This part ties the two legs of a standing animatronic figure together and carries its trunk. Take the trunk column's axis as datum, x to the left, y to the back.

- Below: two hip plates with M8 threads at x ±82 and ±130, y −14 and 42.
- Above: the 40 mm column, four M5 threads on a 28 mm circle at 45°.
- Above: two motor brackets, M4 threads at (±14.7, −55.5) and (±51.8, −35.8).
- Above: a front panel's foot, M4 inserts at (0, −66) and (0, −78).
- Above: two hip covers, held by M4 screws from the top at (±106, −8) and (±106, 24).
- A cable sleeve for a 20 mm hole at (48, 24).

The column brings 250 N down. Column and motor brackets together bring up to 80 N·m sideways or 72 N·m fore and aft. We build 50 a year, for indoor use.

Every neighbour lies on one of two parallel faces, so a flat plate does the whole job. It is laser-cut from 10 mm S235, drilled in a jig and painted black.

The outline follows the fixings. It is 280 mm wide to take in the hip bolts, 76 mm deep at the ends, and runs forward to a nose at y −85 under the motor brackets and the panel's foot.

Sideways, 80 N·m puts 80 / 0.212 = 377 N on each leg, up on one and down on the other. Half the column's load adds 125 N to the one pressed down, which makes 502 N. At the cable hole, 58 mm in from the hip plate's middle, 83 mm of plate remains: 29 N·m / 1.4 cm³ = 21 MPa. Fore and aft, 36 N·m twists each end: 36 / (0.3 × 7.6 cm³) = 16 MPa of shear.

Screws for column, brackets and panel come from below and are countersunk, which leaves the underside flush. The hip bolts pass 9 mm holes from above. The hip covers' M4 threads are cut in the plate itself; 10 mm is ample for them.

The part in CadQuery (millimetres):

```python
"""Crossmember."""

import math
import cadquery as cq

THREAD = {4: (0.7, 4.5, 9.1, 7, 3), 5: (0.8, 5.5, 11.3, 8.5, 4), 8: (1.25, 9, 18, 13, 6)}
DRIVE_52 = dict(name="Drive 52", d=52, length=50, ring=45, spigot=36, flange=32, circle=22, screw=3, screws=4)
MOUNT_T = 5
DRIVE_PLATE_T = 8
DRIVE_PLATE_SCREW = 21
HIP_AT = (101, 14, 0)
CROSSMEMBER_Z = (-25, -15)
HIP_PLATE_X = 106
HIP_BOLT = (24, 28)
HIP_CAP_AT = (60, -96, 15)
HIP_CAP_T = 6
TILT_SPLAY = 28
PELVIS_PLATE_SCREWS, HIP_COVER_SCREWS = (-66, -78), (-8, 24)
COLUMN_CIRCLE = 28
TRUNK_HOLE = (48, 24)
TRUNK_HOLE_D = 20


def both_sides(points):
    """Half an outline, and its mirror image in x."""
    return [*points, *((-x, y) for x, y in reversed(points) if x)]


def plate_screws():
    """Where the two edge screws of each drive plate pass the crossmember."""
    a = math.radians(TILT_SPLAY)
    along = DRIVE_52["length"] + HIP_CAP_T + MOUNT_T - DRIVE_PLATE_T / 2
    x = HIP_CAP_AT[0] - along * math.sin(a)
    y = HIP_CAP_AT[1] + along * math.cos(a)
    across = (DRIVE_PLATE_SCREW * math.cos(a), DRIVE_PLATE_SCREW * math.sin(a))
    return both_sides([(x + s * across[0], y + s * across[1]) for s in (1, -1)])


def hip_bolts(x=0, y=0):
    return [(x + u * HIP_BOLT[0], y + v * HIP_BOLT[1]) for u in (1, -1) for v in (1, -1)]


low, high = CROSSMEMBER_Z
t = high - low

member = (
    cq.Workplane("XY", origin=(0, 0, low))
    .polyline(both_sides([(12, -85), (22, -66), (68, -40), (74, -24), (140, -24), (140, 52)]))
    .close()
    .extrude(t)
)
member = member.edges("|Z").edges("not <Y").fillet(10)
member = member.edges("|Z").edges("<Y").fillet(6)

# trunk hole, hip bolts and tapped holes for the hip covers, from above
top = cq.Workplane("XY", origin=(0, 0, high))
member = (
    member.copyWorkplane(top)
    .pushPoints([TRUNK_HOLE])
    .hole(TRUNK_HOLE_D)
    .pushPoints([p for s in (1, -1) for p in hip_bolts(s * HIP_PLATE_X, HIP_AT[1])])
    .hole(THREAD[8][1])
    .pushPoints(both_sides([(HIP_PLATE_X, y) for y in HIP_COVER_SCREWS]))
    .hole(4)
)

# countersunk screws from below; y still points forward, and the pattern is symmetric in x
underside = cq.Workplane(cq.Plane(origin=(0, 0, low), xDir=(-1, 0, 0), normal=(0, 0, -1)))
member = (
    member.copyWorkplane(underside)
    .pushPoints(plate_screws() + [(0, y) for y in PELVIS_PLATE_SCREWS])
    .cskHole(THREAD[4][1], THREAD[4][2], 90)
    .polarArray(COLUMN_CIRCLE / 2, 45, 360, 4)
    .cskHole(THREAD[5][1], THREAD[5][2], 90)
)

result = member
```
